A motor's encoder board must stand behind its brake, with the sensor on the shaft's axis. Design what carries it. Zero is the brake's flat back; distances run away from it.
- Brake: 24 mm bore on the axis; a 2.55 mm hole at 16.5 mm from the axis, at 90 degrees; three M2.5 threads on a 30 mm circle, from 30 degrees. Hole and threads are 6 mm deep.
- Board: 38 mm across, 1.6 mm thick, its front at 15 mm. Three 2.7 mm holes line up with the threads; two 2.05 mm holes lie at 0 and 180 degrees, 16.5 mm from the axis. At 90 degrees a flat cuts the rim 14.5 mm from the axis; wires pass over it to a socket on the board's back, 4.25 mm high, which starts 6 mm from the axis.
- A 15 mm magnet mount turns on the axis between 2.3 and 12.3 mm, at up to 4000 rpm. Loose wires, 0.8 to 1 mm thick, loop round the outside and must not reach it.
- Board and carrier must each go on one way only.
- About 115 to 120 °C; 20,000 a year.

Posts, pegs, a pilot and a guard in one insulating piece point to a moulding. PBT with 30% glass suits the temperature.

Centring matters most, because the sensor reads on the axis. The pilot is 23.7 mm, loose in the 24 mm bore. Six small ribs stand 0.03 mm proud of that bore and crush as it goes in, which takes up the play. A 2.5 mm peg in the brake's hole sets the angle.

Three hollow posts hold the board at 15 mm. M2.5 × 20 screws pass through board and posts and reach 20 - 1.6 - 15 = 3.4 mm into the brake, so one set of screws holds both parts. Two 2 mm pegs centre the board. Its holes also line up when it is turned over, but then its socket would have to come down to 15 - 4.25 = 10.75 mm. The guard wall, which reaches 14.4 mm, and the mount, which reaches 12.3 mm, are both in its way, so the board can't seat.

A round wall, about 25 mm across, reaches 14.4 mm from the brake and keeps the wires off the turning mount. Its bore starts at 20 mm, which leaves 2.5 mm all round. The posts merge into this wall, which stiffens them.

The board sets the wall's height. At 11.5 mm the mount's last 0.8 mm would stand past it, and the gap of 15 - 11.5 = 3.5 mm under the board would let a wire in. At 14.4 mm the gap is 15 - 14.4 = 0.6 mm, less than the thinnest wire. The board's designer is asked to keep its front bare where the wall ends, from 21 to 25.5 mm across.

CAD program (CadQuery, mm):

```python
"""Encoder carrier. z = 0 lies on the brake's back, and +z points into the brake, so the brief's distances are -z here.
The Z_ constants count from the motor's mounting face instead. The pilot enters the brake's bore, and one peg its dowel hole; two more pegs stand in the board."""

import cadquery as cq
from math import cos, radians, sin, tan

Z_BRAKE, BRAKE_L = -96, 21
Z_BRAKE_END = Z_BRAKE - BRAKE_L
TRIPOD = 30
Z_TAIL_END = -125.3
BOARD_T = 1.6
BRAKE_BORE = 24
HOLDER_L = 10
HOLDER_BORE_L = 6
Z_HOLDER = Z_TAIL_END + HOLDER_BORE_L
SENSOR_H, SENSOR_GAP = 1.2, 1.5
Z_ENCODER = Z_HOLDER - HOLDER_L - SENSOR_GAP - SENSOR_H      # the board's parts side
POST_CIRCLE, POST_D, POST_HOLE, POST_H = 30, 5.4, 2.7, Z_BRAKE_END - Z_ENCODER
CARRIER_D, CARRIER_BORE, CARRIER_T, CARRIER_PLAY = 38, 20, 2, 0.3
CRUSH_RIBS, CRUSH_R, CRUSH = 6, 0.4, 0.03       # ribs on the carrier's pilot take up its play, and centre it
GUARD_D, GUARD_H = 25.2, 14.4   # a wall between the loose wires and the turning mount; the gap it leaves under the board is thinner than a wire
PEG_CIRCLE = 33
PEG_D = 2
PEG_POST = 3.6
KEY_PEG_D, KEY_PEG_L = 2.5, 3   # clocks the carrier on the brake


def polar(r, angle):
    return r * cos(radians(angle)), r * sin(radians(angle))


def tripod(circle):
    return [polar(circle / 2, TRIPOD + 120 * k) for k in range(3)]


PEGS = [(side * PEG_CIRCLE / 2, 0) for side in (-1, 1)]


def turned(profile):
    """The (radius, z) profile revolved about Z."""
    return cq.Workplane("XZ").polyline(profile).close().revolve(360, (0, 0, 0), (0, 1, 0))


def post(radius, taper=1):
    """A post hanging from the carrier's plate, narrowing downwards."""
    height = POST_H - CARRIER_T
    return cq.Solid.makeCone(radius, radius - height * tan(radians(taper)), height,
                             cq.Vector(0, 0, -CARRIER_T), cq.Vector(0, 0, -1))


pilot, bore = (BRAKE_BORE - CARRIER_PLAY) / 2, CARRIER_BORE / 2
rib = turned([(0, 0), (CRUSH_R, 0), (CRUSH_R, 1.8), (CRUSH_R / 4, 2.5), (0, 2.5)])
ribs = (
    cq.Workplane("XY")
    .polarArray(BRAKE_BORE / 2 + CRUSH - CRUSH_R, 0, 360, CRUSH_RIBS)
    .eachpoint(lambda loc: rib.val().moved(loc))
)
posts = cq.Workplane("XY").pushPoints(tripod(POST_CIRCLE)).eachpoint(lambda loc: post(POST_D / 2 + 0.25).moved(loc))
peg_posts = cq.Workplane("XY").pushPoints(PEGS).eachpoint(lambda loc: post(PEG_POST / 2 + 0.25).moved(loc))
pegs = cq.Workplane("XY", origin=(0, 0, -POST_H)).pushPoints(PEGS).circle(PEG_D / 2).extrude(-(BOARD_T + 0.6))
key_peg = cq.Workplane("XY").center(0, PEG_CIRCLE / 2).circle(KEY_PEG_D / 2).extrude(KEY_PEG_L)

hole = cq.Solid.makeCone(POST_HOLE / 2, POST_HOLE / 2 + 0.15, POST_H, cq.Vector(0, 0, -POST_H), cq.Vector(0, 0, 1))
holes = cq.Workplane("XY").pushPoints(tripod(POST_CIRCLE)).eachpoint(lambda loc: hole.moved(loc))

carrier = (
    turned([(bore + 0.1, 3), (pilot - 0.4, 3), (pilot, 2.6), (pilot, 0), (CARRIER_D / 2, 0), (CARRIER_D / 2 - 0.1, -CARRIER_T), (GUARD_D / 2 + 0.15, -CARRIER_T),
            (GUARD_D / 2, -GUARD_H), (bore + 0.6, -GUARD_H), (bore, -CARRIER_T)])
    .union(ribs)
    .union(posts)
    .union(peg_posts)
    .union(pegs)
    .union(key_peg)
)
carrier = (
    carrier.edges("<Z or >Z")
    .filter(lambda edge: edge.radius() < KEY_PEG_D)
    .chamfer(0.3)
    .cut(holes)
)

result = carrier
```
